Design the right half of the fuselage pod's lower skin. It gives the pod its shape and stiffens the frames inside. Sizes are in mm: x aft from the wing's root leading edge, y right of centre, z above ground.

The pod runs from x -484 to 334. Its half width is 54 at x -364, 88 at -4, 94 at 216 and 45 at the tail. The keel lies at z 310 from x -144 to 116 and rises to 380 at the tail. The left half meets yours at y 0, a glued cap closes the tail at x 334, and lift-off covers sit above z 408. Frames stand at x -368, -128, 107, 212 and 288.

Leave passages on the flank (x, z) for wing sleeves of 23.4 at (82, 385), 14.4 at (158, 383) and 11.4 at (130, 383), leads of 18 at (42, 386) and a key of 22 x 11 at (-30, 356). On the belly, leave room for a 40 lens at x 35, a 41-wide leg at x 158 with its mounting plate (46 long, 103.2 wide across the whole pod), an 11 steering strut at x -110, a 10 antenna at x 92 and a button with a 10 nut at x -14, y 23.

It stands in full sun. We need 60 a year.

This is a large, doubly curved skin with frames behind it, so it needs little thickness of its own. Sixty a year carries a simple forming tool but not an injection mould. I form it from ASA, which stands sunlight, in a hollow tool that gives a true outside, and rout the edges and openings afterwards. The wall is 1.2 mm.

The section is rounded at the keel so that the half draws out sideways. The shell stops 0.09 mm short of the centre plane, which leaves a 0.18 mm glue gap to the left half, and 0.15 mm below z 408, which is its half of the cover seam. At the tail it stops 0.18 mm short of the cap, for glue.

The sleeve holes are 24, 15 and 12 mm, just over the sleeves, and the leads get 20 mm. The key's hole is 25 mm. The lens opening is half of a 50 x 62 mm slot, longer across the pod than the lens, so a driver also passes beside it. The leg opening is 49 mm long, 4 mm clear at each edge of the leg and 1.5 mm at each edge of its plate. It reaches 53 mm from the centre plane, 1.4 mm beyond the plate's end.

CAD program (build123d, mm):

```python
"""Right shell."""

import math
from functools import cache
from build123d import *

BOND = 0.1  # glue line between cut or printed faces
SKIN_BOND = 0.18  # glue line on the free side and the rim of a formed skin
WING_Z, INCIDENCE = 385, 2
ROOT_Y = 120
ROUTER_R = 2
MAIN_SPAR = (82, 3.3, 22, 20, ROOT_Y, 482)
REAR_SLEEVE = (158, 3.1, 12, 10, ROOT_Y, 304)
JOINERS = ((MAIN_SPAR, 19.9, 17, 400), (REAR_SLEEVE, 9.8, 8, 280))  # sleeve, ground outside, bore, half length; the rear one's greater play takes up the spacing
WING_BOLT_X = 130
WING_BOLT_Z = 3
WING_PLUG_X = 42
WING_PLUG_Z = 2.5
FAIRING_SLEEVES = (*((*sleeve[:2], d + 3 * BOND, sleeve[2] + wall) for (sleeve, d, *_), wall in zip(JOINERS, (1.4, 2.4))), (WING_BOLT_X, WING_BOLT_Z, 4.5, 11.4))  # x, z, bore, outside
LEAD_WAY = 20
NOSE_X = -484
POD_END = 334
POD = ((-450, 27, 329, 388, 354), (-420, 38, 323, 406, 360), (-364, 54, 316, 432, 369), (-264, 70, 312, 462, 380), (-144, 80, 310, 475, 387), (-4, 88, 310, 467, 390),
       (116, 92, 310, 453, 391), (216, 94, 324, 434, 392), (276, 85, 349, 429, 397), (314, 66, 370, 427, 401), (POD_END, 45, 380, 426, 403))
POD_FULLNESS = (2.35, 3.1)  # above and below the widest line; 2 is an ellipse
POD_SKIN = 1.2
SEAM_Z = 408
SEAM = 0.3
STRUT_PORT, LENS_PORT, GEAR_PORT, PROBE_PORT, ANTENNA_PORT = (-110.5, 18), (50, 62), (49, 106), 18, 12  # openings in the belly
SHELF_Z = 338
CAMERA_X = 35
BUTTON_AT = (-14, 23)
ARMING_AT = (-30, 356)
ARMING_PORT = 25
ANTENNA_X = 92
GEAR_X = 158
sin = lambda degrees: math.sin(math.radians(degrees))
cos = lambda degrees: math.cos(math.radians(degrees))
BASED = (Align.CENTER, Align.CENTER, Align.MIN)
ALONG_Y = Rot(-90, 0, 0)
FLIP = Rot(180, 0, 0)
WING = Pos(0, 0, WING_Z) * Rot(0, INCIDENCE, 0)


def block(xs, ys, zs, mode=Mode.ADD):
    """A box between the given limits."""
    with Locations((min(xs), min(ys), min(zs))):
        Box(abs(xs[1] - xs[0]), abs(ys[1] - ys[0]), abs(zs[1] - zs[0]), align=Align.MIN, mode=mode)


def post(d, z0, z1, mode=Mode.ADD):
    """A cylinder on the local z axis."""
    with Locations((0, 0, min(z0, z1))):
        Cylinder(d / 2, abs(z1 - z0), align=BASED, mode=mode)


def curve(points, closed=False):
    return Edge.make_spline([Vector(p) for p in points], periodic=closed, parameters=list(range(len(points) + closed)))


def oval(x, half, bottom, top, mid, fullness=(2, 2)):
    """A body's section across x."""
    points = []
    for k in range(24):
        across, up = sin(15 * k), -cos(15 * k)
        n = 2 + (fullness[up < 0] - 2) * abs(across) ** 0.7  # round at crown and keel, for draft
        r = (abs(across) ** n + abs(up) ** n) ** (-1 / n)
        points.append((x, half * r * across, mid + (top - mid if up > 0 else mid - bottom) * r * up))
    return Face(Wire([curve(points, closed=True)]))


def faired(rows, count):
    """Rows at even steps along curves that pass through the given ones and never overshoot them."""
    steps = [math.hypot(b[0] - a[0], max(abs(v - u) for u, v in zip(a[1:], b[1:]))) ** 0.5 for a, b in zip(rows, rows[1:])]
    rates = [[(v - u) / h for u, v in zip(a, b)] for a, b, h in zip(rows, rows[1:], steps)]
    slopes = [rates[0], *([2 * p * q / (p + q) if p * q > 0 else 0 for p, q in zip(a, b)] for a, b in zip(rates, rates[1:])), rates[-1]]
    out = []
    for i in range(count):
        s, k = i * sum(steps) / (count - 1), 0
        while k < len(steps) - 1 and s > steps[k]:
            s, k = s - steps[k], k + 1
        t, h = s / steps[k], steps[k]
        out.append([(1 + 2 * t) * (1 - t) ** 2 * a + t * (1 - t) ** 2 * h * p + t * t * (3 - 2 * t) * b + t * t * (t - 1) * h * q for a, b, p, q in zip(rows[k], rows[k + 1], slopes[k], slopes[k + 1])])
    return out


def inset_rows(rows, wall):
    """The same rows one wall further in."""
    out = []
    for k, row in enumerate(rows):
        a, b = rows[max(k - 1, 0)], rows[min(k + 1, len(rows) - 1)]
        step = [wall * math.hypot(1, (b[i] - a[i]) / (b[0] - a[0])) for i in (1, 2, 3)]
        out.append((row[0], row[1] - step[0], row[2] + step[1], row[3] - step[2], row[4]))
    return out


def lofted(rows, count=14, fullness=(2, 2), ahead=()):
    with BuildPart() as part:
        loft([oval(*row, fullness) for row in (*ahead, *faired(rows, count))])
    return part.part


@cache
def pod_body(inset=0):
    """The pod's outside, or the room that lies inset within it."""
    rows = inset_rows(POD, inset)
    x, half, bottom, top, mid = rows[0]
    tip = NOSE_X + inset
    nose = []
    for share in (0.1, 0.2, 0.3, 0.42, 0.55, 0.7, 0.85):
        run = share**2 * (0.75 + share / 4)
        line = mid - 7 * (1 - run)
        nose.append((tip + (x - tip) * run, half * share, line - (mid - bottom) * share, line + (top - mid) * share, line))
    return lofted(rows, 32, POD_FULLNESS, nose)


@cache
def pod_skin():
    with BuildPart() as part:
        add(pod_body())
        add(pod_body(POD_SKIN), mode=Mode.SUBTRACT)
    return part.part


def root_holes():
    """(x, z, bore, hole in the shell) for the two joiners, the wing's stud and its leads."""
    places = [*FAIRING_SLEEVES, (WING_PLUG_X, WING_PLUG_Z, LEAD_WAY, LEAD_WAY)]
    return [((p := (WING * Pos(x, 0, z)).position).X, p.Z, bore, math.ceil(outside)) for x, z, bore, outside in places]


def shell_holes(side):
    """(place, diameter) on a shell as it lies on the right, z outward: for the wing's sleeves and leads, the safety button and the arming key."""
    arming = [(Pos(ARMING_AT[0], 94, ARMING_AT[1]) * ALONG_Y, ARMING_PORT)] if side > 0 else []
    return [(Pos(x, 97, z) * ALONG_Y, d) for x, z, _, d in root_holes()] + [(Pos(*BUTTON_AT, 308) * FLIP, PROBE_PORT), *arming]


def lens_port(grown=0, mode=Mode.ADD):
    """For the lens and, beside it, a driver to each of the camera's screws."""
    with Locations((CAMERA_X, 0)):
        SlotOverall(LENS_PORT[1] + 2 * grown, LENS_PORT[0] + 2 * grown, rotation=90, mode=mode)


def belly_trim():
    """What is routed out along the keel: for the nose leg, the antenna, the camera and the main legs."""
    with BuildSketch() as sketch:
        for x, d in (STRUT_PORT, (ANTENNA_X, ANTENNA_PORT)):
            with Locations((x, 0)):
                Circle(d / 2)
        lens_port()
        with Locations((GEAR_X, 0)):
            RectangleRounded(*GEAR_PORT, ROUTER_R)
    return sketch.sketch


side = 1

with BuildPart() as part:
    add(pod_skin())
    block((NOSE_X - 2, POD_END - SKIN_BOND), (SKIN_BOND / 2, 100), (300, SEAM_Z - SEAM / 2), Mode.INTERSECT)
    extrude(belly_trim(), SHELF_Z, mode=Mode.SUBTRACT)
    for place, d in shell_holes(side):
        with Locations(place):
            post(d, -20, 0, Mode.SUBTRACT)

result = part.part
```
